A cabinet door of flat 2 mm steel sheet, 604 mm wide and 460 high, must squeeze a foam seal evenly all round. It is held by two hinges on one side and by a single latch on the other, so the wide sheet between them would bow. This part keeps it straight.
- Datum: the middle of the door's inner face.
- One part runs across the door 150 mm above the datum and one 150 mm below, clear of latch and pull.
- The foam's inner edges are 291 mm to either side. The part stays between them and swings through a doorway 590 mm wide.
- Switchgear comes within 30 mm of the sheet.
- Nothing may show on the outside.
- The door is opened daily, with rough hands, in a damp shed.
- 800 pieces a year.

What the door lacks is depth, so I add an angle rather than thicker sheet. One leg, 20 mm wide, lies on the door and is welded to it. The other stands 18 mm into the compartment, 12 mm short of the switchgear.

The angle's second moment of area is about 2100 mm⁴. The whole door sheet has 310 (460 x 2³ / 12), so a single angle is nearly seven times as stiff as the door alone.

It is 530 mm long. That spans most of the width between hinges and latch, and ends 26 mm short of the foam on either side.

Two plain angles would keep the door straight across, but not up its latch side. There the single latch, at mid-height, would pull on bare sheet halfway between them. Even a soft foam, taken at 0.05 N per mm of its 2.1 m, loads the latch with about 50 N. A strip of sheet 150 mm wide (100 mm⁴) then bends by 50 x 300³ / (48 x 210000 x 100) = 1.3 mm. The foam is squeezed by only 1 mm, so it would go slack at the corners on that side. The part therefore has an upright arm of the same section, 298 mm long, welded to the long angle beside the latch. Its standing leg is 250 mm from the datum, and its other leg points away from the latch. It ends 2 mm short of the other part's long angle, and is welded to that and to the door. That brings the bend down to 50 x 300³ / (48 x 210000 x 2100) = 0.06 mm.

On the lower part, the arm stands beside the hinges. The door hardly needs it there, but it saves a second kind of piece. The arms clear the latch by 8 mm and the pull by 4 mm.

Material is 2 mm DC01, the same thickness as the door, which makes the welds easy to balance. Long angle and arm are each laser-cut and bent once, with an inside radius of 2 mm, and then welded together square. They have no holes, and the same piece is turned round for the lower place.

The model, in build123d:

```python
"""Door stiffener: x runs across the door, y up and z outward.

The origin lies on the door's inner face, 150 mm above the brief's datum.
"""

from functools import cache
from build123d import *

SHEET = 2
Z = Vector(0, 0, 1)


def outline(points):
    """A face through (u, v), (u, v, corner radius) or (u, v, -chamfer)."""
    with BuildSketch() as plan:
        with BuildLine():
            Polyline([p[:2] for p in points], close=True)
        make_face()
        for u, v, size in (p for p in points if len(p) == 3):
            corner = plan.vertices().sort_by_distance((u, v, 0))[0]
            fillet(corner, size) if size > 0 else chamfer(corner, -size)
    return plan.sketch.face()


def prism(shape, zs, plane=Plane.XY, mode=Mode.ADD):
    face = outline(shape) if isinstance(shape, list) else shape
    extrude(plane.offset(min(zs)).location * face, abs(zs[1] - zs[0]), dir=plane.z_dir, mode=mode)


def folded(path, t, zs, plane=Plane.XY, r=None):
    """Sheet along a path, its thickness to the left, with an inside radius of r, or else t, at each bend."""
    path, r = [Vector(p) for p in path], r or t
    ways = [(b - a).normalized() for a, b in zip(path, path[1:])]
    near, far = [], []
    for p, a, b in zip(path, [ways[0], *ways], [*ways, ways[-1]]):
        q, turn = p + Z.cross(a + b) * (t / (1 + a.dot(b))), a.cross(b).Z
        radii = ((), ()) if abs(turn) < 1e-6 else ((r + t,), (r,)) if turn > 0 else ((r,), (r + t,))
        near.append((p.X, p.Y, *radii[0]))
        far.append((q.X, q.Y, *radii[1]))
    prism(near + far[::-1], zs, plane)


@cache
def make_door_stiffener():
    with BuildPart() as p:
        folded([(20, 0), (0, 0), (0, -18)], SHEET, (-265, 265), Plane.YZ)
        # the arm beside the latch leaves 2 mm for its weld to the other stiffener
        folded([(250, -18), (250, 0), (230, 0)], SHEET, (0, 298), Plane.XZ)
    return p.part


result = make_door_stiffener()
```
